One sheet of the stator core in a ten-pole servo motor that gives 2.4 N m at 3000 rpm and 7.2 N m at peak.

- Eighty sheets make a core 40 mm long; 1,600,000 sheets a year.
- Housing: bore 74.9 ±0.01 mm, shrunk over the core at 160 °C; it must grip the core.
- Rotor: 44.4 mm across, turning inside with at least 0.3 mm of clearance all round.
- Winding: twelve coils, one to a tooth, each of 44 turns of 0.8 mm wire, laid by a needle that enters from the bore. Paper 0.25 mm thick lines each slot.
- The field alternates at 250 Hz.
- The finished core must be clocked to the housing's outlet when they are joined.

At 250 Hz solid iron would heat up, so the core is made of 0.5 mm M400-50A sheets, phosphated to insulate them from each other. A progressive die suits 1.6 million a year.

The rim is 75 mm, 0.1 tight in the housing. The bore is 45.2 mm, which leaves 0.4 round the rotor. The die's last station cuts both in one stroke, so that they run true to each other.

Each tooth is 5.6 mm wide. The ring behind the slots carries half a tooth's flux each way, so it needs 2.8 mm; its thinnest place, at the middle of a slot, has 3.0.

The slots are open by 2.4 mm for wire and needle. A coil side's 44 turns are 22 mm² of copper, just under half of its share of the slot, which leaves room for paper and the needle's lane. Slot corners have a 0.3 mm radius. A notch 0.8 mm deep in the rim, behind one tooth, clocks the core.

CAD program (CadQuery, mm):

```python
"""Stator lamination."""

import cadquery as cq
from math import cos, radians, sin

STATOR_D = 75
TEETH = 12
SHEET = 0.5
STATOR_BORE = 45.2
TOOTH_W = 5.6
TIP_BACK = 23.6
SLOT_FLOOR = 33.3
SLOT_OPENING = 2.4
SLOT_R = 0.3
HALF_PITCH = 180 / TEETH  # the stator stands turned by this, so that a slot lies under the outlet
RIM_NOTCH = 1.6  # behind one tooth: it clocks the sheets when they are stacked, and the stator on the shrinking fixture


def both_sides(points):
    return points + [(x, -y) for x, y in points[::-1]]


def slot_points():
    """One slot, lying on +x, as (x, y); it opens into the bore."""
    c, s = cos(radians(HALF_PITCH)), sin(radians(HALF_PITCH))
    flank = lambda along, off: (along * c + off * s, along * s - off * c)
    lip = (TIP_BACK - SLOT_OPENING / 2 * s) / c
    side = [
        flank(SLOT_FLOOR, TOOTH_W / 2),
        flank(TIP_BACK, TOOTH_W / 2),
        (lip, SLOT_OPENING / 2),
        (STATOR_BORE / 2 - 1, SLOT_OPENING / 2),
    ]
    return [(SLOT_FLOOR / c, 0)] + both_sides(side)


# the four corners at the tooth flanks are rounded
slot = (
    cq.Workplane("XY")
    .polyline(slot_points())
    .close()
    .extrude(SHEET)
    .edges("|Z")
    .filter(lambda e: abs(e.Center().y) > SLOT_OPENING)
    .fillet(SLOT_R)
)

lamination = cq.Workplane("XY").circle(STATOR_D / 2).circle(STATOR_BORE / 2).extrude(SHEET)
lamination = lamination.cut(
    cq.Workplane("XY").center(0, STATOR_D / 2).circle(RIM_NOTCH / 2).extrude(SHEET)
)
for i in range(TEETH):
    lamination = lamination.cut(slot.rotate((0, 0, 0), (0, 0, 1), HALF_PITCH + i * 360 / TEETH))

result = lamination
```
